The hub of a ceiling-hung arm is open underneath, above the patient. The opening has to be closed against dust and wiped clean, and technicians must get in from below.

Datum: the hub's flat underside and its axis.

- The underside is 520 mm in diameter, with a 416 mm opening.
- Six M5 threads lie on a 444 mm circle, the first at 30°.
- An earth terminal on the same circle, at 180°, stands 12 mm below the underside, and its cable needs a little more.
- Other moving parts pass 45 mm below the underside.
- The part turns with the hub at up to 10°/s and carries only its own weight and the push of a cleaning hand.
- 200 pieces a year.

Nothing loads this cover, so size and cleaning decide. A 520 mm dish in 3 mm ABS can be vacuum-formed on one simple tool, which suits 200 a year, and the smooth sheet wipes clean.

It has the hub's diameter, so the two run flush. It is 23 mm deep outside and 20 mm inside: enough for the 12 mm earth terminal and its cable, with 22 mm left to the parts that pass below. The side leans in by 1.5 mm to release from the tool, and the lower edge is rounded to 20 mm, so no sharp corner hangs over the patient.

Six 5.5 mm holes match the hub's threads. They lie in the flat floor, inside the rounding. Standard 20 mm spacers carry the floor there, so the screws don't bend it. The rim is trimmed 0.3 mm short and doesn't scrape the hub's paint. With six screws out, the whole opening is free.

CAD program (build123d, mm):

```python
"""Hub cap, drawn upside down: z = 0 is the hub's underside, and z runs down from it."""

import math
from build123d import *

WALL = 3
RIM_GAP = 0.3
CLEAR = {3: 3.4, 4: 4.5, 5: 5.5, 6: 6.6, 8: 9, 10: 11, 12: 13.5}
HUB_D = 520
HUB_CAP_SCREWS = (222, 6)


def flat(radius, angle):
    return radius * math.cos(math.radians(angle)), radius * math.sin(math.radians(angle))


HUB_CAP = (HUB_D / 2, 23, 20)
CUP_LEAN = 1.5
CUT = Mode.SUBTRACT
Z = Vector(0, 0, 1)
LOW = (Align.CENTER, Align.CENTER, Align.MIN)


def circle(radius, count, start=0):
    return [flat(radius, start + 360 * k / count) for k in range(count)]


def level(points, z, about=(0, 0)):
    return [Vector(x + about[0], y + about[1], z) for x, y in points]


def pegs(d, points, way, length, mode=Mode.ADD):
    with Locations(*[Plane(p, z_dir=way) for p in points]):
        Cylinder(d / 2, length, align=LOW, mode=mode)


def holes(d, points, way, depth):
    pegs(d, points, way, depth, CUT)


def disc(d, z0, z1, mode=Mode.ADD):
    pegs(d, [(0, 0, z0)], Z, z1 - z0, mode)


def rounded(corners, inset=0):
    """A closed outline through corners (x, y, radius), drawn in by inset."""
    points = [Vector(c[0], c[1]) for c in corners]
    inset *= math.copysign(1, sum(a.cross(b).Z for a, b in zip(points, points[1:] + points[:1])))
    bends = []
    for k, point in enumerate(points):
        a, b = (point - points[k - 1]).normalized(), (points[(k + 1) % len(points)] - point).normalized()
        radius, turn = (*corners[k], 0)[2], math.atan2(a.cross(b).Z, a.dot(b))
        reach, side, middle = radius * math.tan(abs(turn) / 2), math.copysign(1, turn), Z.cross(a + b).normalized()
        if radius:
            bends.append([point - a * reach + Z.cross(a) * inset, point + middle * (side * radius * (1 / math.cos(turn / 2) - 1) + inset), point + b * reach + Z.cross(b) * inset])
        else:
            bends.append([point + middle * inset / math.cos(turn / 2)])
    edges = []
    for bend, following in zip(bends, bends[1:] + bends[:1]):
        edges += [Edge.make_three_point_arc(*bend)] if len(bend) > 1 else []
        edges.append(Edge.make_line(bend[-1], following[0]))
    return Wire(edges)


def turned(corners, angles=(0, 360), mode=Mode.ADD):
    """Corners (radius, z) revolved about z."""
    revolve(Rot(0, 0, angles[0]) * (Plane.XZ * Face(rounded(corners))), Axis.Z, angles[1] - angles[0], mode=mode)


def trim_rim():
    disc(3000, -1, RIM_GAP, CUT)


def cup_profile(radius, depth, edge, wall=0):
    return [(0, 0), (radius - wall, 0), (radius - wall - CUP_LEAN * (1 - wall / depth), depth - wall, edge - wall), (0, depth - wall)]


def cup(sizes):
    turned(cup_profile(*sizes))
    turned(cup_profile(*sizes, WALL), mode=CUT)
    trim_rim()


with BuildPart() as cap:
    cup(HUB_CAP)
    holes(CLEAR[5], level(circle(*HUB_CAP_SCREWS, 30), 0), Z, 30)

result = cap.part
```
